We need the belly of a 75 g toy quadcopter: it closes the hub from below and houses the battery. 100,000 a year; every gram counts.

Datum: aircraft centre at floor level, z up, y rearward.
- Hub underside: z 24.2, 47.8 square with R14.4 corners, plus a 31.2 x 54 outline along y.
- Four frame bosses, 3.0 across, end at z 23.6 on the diagonals, 30.5 out in front and 32 behind. They take 1.4 mm screws.
- Cell: 20 x 37 x 9, 12 g, with a 1.5 foam pad on top. Its connector, 11 x 6 x 4, lies in front; two 1.2 mm leads go up to the hub.
- Sliding door: plate 22.3 wide, z 7.0 to 7.7, with a rear tongue 7 wide and 3.3 long, its tip at y 25.4. It also closes the front, up to z 17.7. Its M1.6 screw at (7.8, -23.2) reaches z 14.4, and is undone often; it is captive in a turret on the door that rises to z 11.4. Ribs under the plate go down to z 5.6, and the inner two run back to y 23.1.
- Four 3 mm infrared receivers look outward at z 21.

A pressure sensor above needs outside air. Stay above z 4. It must survive 1.5 m falls.

Low mass and crash bending point to injection-moulded PP with 0.7 mm walls. A shallow tub with its floor at z 10.3 covers the hub, and only the battery box goes deeper, to z 5.3.

The bay is 20.8 wide, 38.5 long and 10.2 high, so the pad is squeezed from 1.5 to 1.2 mm and holds the cell. A bulkhead keeps the cell off its connector. Windows lighten the bay's roof and sides, and a cross rib ties each side to the tub.

Ledges 0.8 wide stop the door from above, and its tongue passes under the rear wall onto a bevelled lip. Since the door's screw is undone often, its boss is bored for a brass insert. With its draft the bore is 2.35 to 2.42 wide along an insert of 2.6, which is set hot. A bore 0.2 wider, 2.55 to 2.62, would barely touch the insert, which could pull out and let the door go.

Four ears, 1.4 thick, take the frame's bosses in recesses 0.6 deep. The unequal screw distances allow one way round only. The receivers' notches are open upward, so the tub lifts straight on. Eight floor slots let the sensor breathe.

CAD program (CadQuery, mm):

```python
"""Lower frame."""

import cadquery as cq
from math import cos, radians, sin, tan

WALL = 0.7  # the least that PP fills, for the sake of the flying mass
DRAFT, RIB_DRAFT = 1, 0.6
GAP = 0.1  # the moulder's tolerance
PLAY = 2 * GAP  # between pieces that must pass each other
SPLIT = 24.2  # underside of the upper frame, against which the tub is screwed
CLEAR_D = 1.55
BOSS_D = 3.0
ARM_SCREWS_AT = (30.5, 30.5, 32, 32)  # the rear pair stands further out, so that the tub goes on one way only
EAR_R, EAR_ROOT, SEAT_Z, SPIGOT_L = 2.4, (26, 4), 22.8, 0.6  # the tub's ears, into which the arms' bosses are sunk
HUB_ROWS = [(SPLIT, 23.9), (27.5, 23.7), (31.2, 23.2), (35, 22), (38.7, 20.2)]  # height, half width
HUB_FLAT = 9.5
TUB_FLOOR, TUB_ROUND, TUB_DRAFT = 10.3, 3, 2
BOX_W = 31.2
BOX_L = 54
BOX_R = 4.5
BOX_FLOOR = 5.3
BOX_ROUND = 3
BAY_W, BAY_TOP, BAY_R, RAIL_BEVEL = 20.8, 17.9, 2.5, 0.5
BAY_BACK, BAY_L, LEDGE = 22.3, 38.5, 0.8  # back wall, length from there to the bulkhead, and the ledges under which the door slides
DOOR_Z = 7
DOOR_T = 0.7
DOOR_SCREW = (7.8, -23.2)
DOOR_THREAD_L = 2.2
DOOR_HEAD = (3.2, 1.3)
INSERT_D = 2.6
INSERT_BOSS_D = 4.6
DECK_T, DECK_WINDOW, DECK_BAR, SIDE_SILL = 0.8, (8, 13), 4, 12  # the bay's roof, and the windows in it and in the bay's sides
NOSE_WINDOW, NOSE_WINDOW_AT, BULKHEAD_END = (7.4, 5.6), (-6.4, -20.2), 6  # for the supply lead, and where the battery's own lead passes
TONGUE_W, TONGUE_L, LEAD_IN = 7, 3.3, 0.4
LIP_AT = BAY_BACK + WALL + LEAD_IN  # edge of the floor on which the tongue lies
VENT, VENT_X, VENT_PITCH = (3.6, 1.4), 17.6, 3.4  # the pressure sensor breathes here
DOT_D = 1.5
DOT_H = 0.3
BELLY_DOT = (18, 9.5)
INSERT_PRESS = 0.3  # on the diameter, at the bore's floor; the draft leaves about 0.2 along the insert, which is set hot
BATTERY_Y = BAY_BACK - BAY_L / 2
EMITTER_D = 3
RECEIVER_Z = 21
QUARTERS = (0, 90, 180, 270)
DIAGONALS = (225, 315, 45, 135)  # front left, front right, rear right, rear left
LEAN = tan(radians(DRAFT))


def post(d, root, tip, draft=RIB_DRAFT):
    """A drafted boss or core pin, d across at its tip."""
    length = abs(tip - root)
    cone = cq.Solid.makeCone(
        d / 2 + length * tan(radians(draft)), d / 2, length, cq.Vector(0, 0, root), cq.Vector(0, 0, tip - root)
    )
    return cq.Workplane(obj=cone)


def fin(x0, x1, thick, root, tip, draft=RIB_DRAFT):
    """A drafted rib along x, as thick as given at its tip."""
    more = abs(tip - root) * tan(radians(draft))
    return (
        cq.Workplane("XY", origin=((x0 + x1) / 2, 0, root))
        .rect(x1 - x0 + 2 * more, thick + 2 * more)
        .workplane(offset=tip - root)
        .rect(x1 - x0, thick)
        .loft(ruled=True)
    )


def bowl(width, length, radius, depth, edge, draft):
    """A drafted block with rounded corners, hanging from the split and rounded below."""
    less = depth * tan(radians(draft))
    rim = cq.Sketch().rect(width, length).vertices().fillet(radius)
    floor = cq.Sketch().rect(width - 2 * less, length - 2 * less).vertices().fillet(radius - less)
    return (
        cq.Workplane("XY", origin=(0, 0, SPLIT))
        .placeSketch(rim, floor.moved(cq.Location(cq.Vector(0, 0, -depth))))
        .loft(ruled=True)
        .faces("<Z")
        .edges()
        .fillet(edge)
    )


def tub(inset):
    """The hub's lower half with the battery box."""
    half = HUB_ROWS[0][1]
    hub = bowl(
        2 * (half - inset), 2 * (half - inset), half - HUB_FLAT - inset,
        SPLIT - TUB_FLOOR - inset, TUB_ROUND - inset, TUB_DRAFT,
    )
    box = bowl(
        BOX_W - 2 * inset, BOX_L - 2 * inset, BOX_R - inset,
        SPLIT - BOX_FLOOR - inset, BOX_ROUND - inset, DRAFT,
    )
    return hub.union(box)


def bay_section(grow, low):
    """The bay seen from the front; it is wider under the door's ledges."""
    half, top, ledge = BAY_W / 2 + grow, BAY_TOP + grow, DOOR_TOP + grow
    wall = half + (top - ledge) * LEAN
    knee = BOX_FLOOR + RAIL_BEVEL + grow / 2
    rail = wall + LEDGE + (ledge - knee) * LEAN
    side = [(half, top), (wall, ledge), (wall + LEDGE, ledge), (rail, knee), (rail + knee - low, low)]
    return side[::-1] + [(-x, z) for x, z in side]


def bay(grow):
    """The tunnel for the battery, open below and in front, and the shallow channel between the rails behind it."""
    back = (
        fin(0, BOX_L, BOX_L, BAY_TOP + 2, DOOR_Z - WALL + grow, DRAFT)
        .rotate((0, 0, 0), (0, 0, 1), 90)
        .translate((0, BAY_BACK + grow, 0))
    )
    return (
        cq.Workplane("XZ", origin=(0, BOX_L, 0))
        .polyline(bay_section(grow, BOX_FLOOR - 1))
        .close()
        .extrude(2 * BOX_L)
        .edges("|Y and >Z")
        .fillet(BAY_R + grow)
        .cut(back)
    )


FRAME_SCREWS = [(at * cos(radians(a)), at * sin(radians(a))) for a, at in zip(DIAGONALS, ARM_SCREWS_AT)]
WALLS_AT = (HUB_ROWS[0][1], BOX_L / 2) * 2  # outer face of the wall in front of each receiver
DOOR_TOP = DOOR_Z + DOOR_T
DOOR_SEAT = DOOR_Z + DOOR_HEAD[1] + GAP
INSERT_Z = DOOR_SEAT + DOOR_T + DOOR_THREAD_L + GAP  # undone, the door's screw draws its thread back clear of the boss


def u_slot(x0, x1, z, width, way):
    """A slot through a wall across x, round about the height z, and open upward (way = 1) or downward."""
    return (
        cq.Workplane("YZ", origin=(x0, 0, 0))
        .center(0, z + way * 3)
        .slot2D(6 + width, width, 90)
        .extrude(x1 - x0)
    )


def tongue_slot():
    """The door's tongue passes under the bay's back wall and over the floor behind it, whose edge is bevelled."""
    edge, end, top = LIP_AT, BAY_BACK + TONGUE_L, DOOR_TOP + PLAY
    return (
        cq.Workplane("YZ")
        .polyline([
            (BAY_BACK - 1.2, DOOR_Z - 1),
            (edge, DOOR_Z - 1),
            (edge, DOOR_Z - LEAD_IN / 2),
            (edge + LEAD_IN, DOOR_Z),
            (end, DOOR_Z),
            (end, top),
            (BAY_BACK - 1.2, top),
        ])
        .close()
        .extrude(TONGUE_W / 2 + PLAY, both=True)
    )


def receiver_windows():
    """A notch in the tub's wall for each receiver"""
    return [
        u_slot(at - 1.5, at + 0.5, RECEIVER_Z, EMITTER_D + 2 * PLAY, 1).rotate((0, 0, 0), (0, 0, 1), q)
        for q, at in zip(QUARTERS, WALLS_AT)
    ]


def side_windows():
    window = fin(-BAY_R, 2 * WALL, DECK_WINDOW[1], BAY_TOP + 2 * WALL, SIDE_SILL, DRAFT)
    return [
        window.translate((BAY_W / 2, way * (DECK_WINDOW[1] + DECK_BAR) / 2, 0))
        .rotate((0, 0, 0), (0, 0, 1), turn)
        .translate((0, BATTERY_Y, 0))
        for turn in (0, 180)
        for way in (-1, 1)
    ]


def make_lower_frame():
    deck = BAY_TOP + DECK_T
    room = tub(WALL).cut(bay(WALL).translate((0, 0, DECK_T - WALL)))
    mid_tub, mid_bay = tub(WALL / 2), bay(WALL / 2)

    # tub with battery box, and an ear under each arm
    frame = tub(0)
    for a, at in zip(DIAGONALS, ARM_SCREWS_AT):
        ear = (
            cq.Workplane("XY", origin=(0, 0, SEAT_Z))
            .moveTo(at, EAR_R)
            .lineTo(*EAR_ROOT)
            .lineTo(EAR_ROOT[0], -EAR_ROOT[1])
            .lineTo(at, -EAR_R)
            .threePointArc((at + EAR_R, 0), (at, EAR_R))
            .close()
            .extrude(SPLIT - SEAT_Z)
            .rotate((0, 0, 0), (0, 0, 1), a)
        )
        frame = frame.union(ear)
    for hollow in [room, bay(0), *receiver_windows()]:
        frame = frame.cut(hollow)
    for x, y in FRAME_SCREWS:
        frame = frame.cut(post(BOSS_D + GAP, SPLIT + GAP, SPLIT - SPIGOT_L, 15).translate((x, y, 0)))
    frame = frame.cut(
        cq.Workplane("XY", origin=(0, 0, SEAT_Z - 1))
        .pushPoints(FRAME_SCREWS)
        .circle(CLEAR_D / 2)
        .extrude(SPLIT - SEAT_Z + 1)
    )

    # windows lighten the bay's roof and sides, and a cross rib between them ties it to each side of the tub
    for window in side_windows():
        frame = frame.cut(window)
    for way in (-1, 1):
        rib = fin(-16, 16, WALL, BOX_FLOOR, BAY_TOP - BAY_R).translate((way * HUB_ROWS[0][1], BATTERY_Y, 0))
        frame = frame.union(rib.intersect(mid_tub).cut(mid_bay))
        frame = frame.cut(
            cq.Workplane("XY", origin=(0, BATTERY_Y + way * (DECK_WINDOW[1] + DECK_BAR) / 2, BAY_TOP))
            .rect(*DECK_WINDOW)
            .extrude(DECK_T)
            .edges("|Z")
            .fillet(2)
        )

    # in the bay: a bulkhead between battery and plug, the boss for the door's insert, the slot for its tongue, a window for the supply lead
    bulkhead = fin(-BAY_W / 2 - WALL / 2, BULKHEAD_END, WALL, deck, DOOR_TOP + WALL).translate(
        (0, BAY_BACK - BAY_L - WALL / 2, 0)
    )
    frame = frame.union(bulkhead.intersect(mid_bay))
    r = INSERT_BOSS_D / 2
    boss = (
        cq.Workplane("XZ")
        .polyline([(0, INSERT_Z), (r - LEAD_IN, INSERT_Z), (r, INSERT_Z + LEAD_IN), (r + GAP, deck), (0, deck)])
        .close()
        .revolve(360, (0, 0, 0), (0, 1, 0))
        .union(fin(0, BAY_W - DOOR_SCREW[0], INSERT_BOSS_D / 2, deck, INSERT_Z + LEAD_IN))
        .cut(post(INSERT_D - INSERT_PRESS, INSERT_Z - 1, BAY_TOP - 1))
        .cut(post(INSERT_D - 0.3, INSERT_Z - GAP, INSERT_Z + LEAD_IN, 30))
        .translate((*DOOR_SCREW, 0))
    )
    frame = frame.union(boss.intersect(mid_bay))
    frame = frame.cut(tongue_slot())
    frame = frame.cut(
        cq.Workplane("XY", origin=(*NOSE_WINDOW_AT, BAY_TOP - BAY_R))
        .rect(*NOSE_WINDOW)
        .extrude(BAY_R + 2 * WALL)
        .edges("|Z")
        .fillet(1)
    )

    # vents, and the dots that point to the clockwise rotors
    frame = frame.cut(
        cq.Workplane("XY", origin=(0, 0, TUB_FLOOR - 1))
        .rarray(2 * VENT_X, VENT_PITCH, 2, 4)
        .slot2D(*VENT)
        .extrude(3)
    )
    for way in (-1, 1):
        dot = post(DOT_D, TUB_FLOOR + WALL / 2, TUB_FLOOR - DOT_H, 10)
        frame = frame.union(dot.translate((way * BELLY_DOT[0], way * BELLY_DOT[1], 0)))
    return frame


result = make_lower_frame()
```
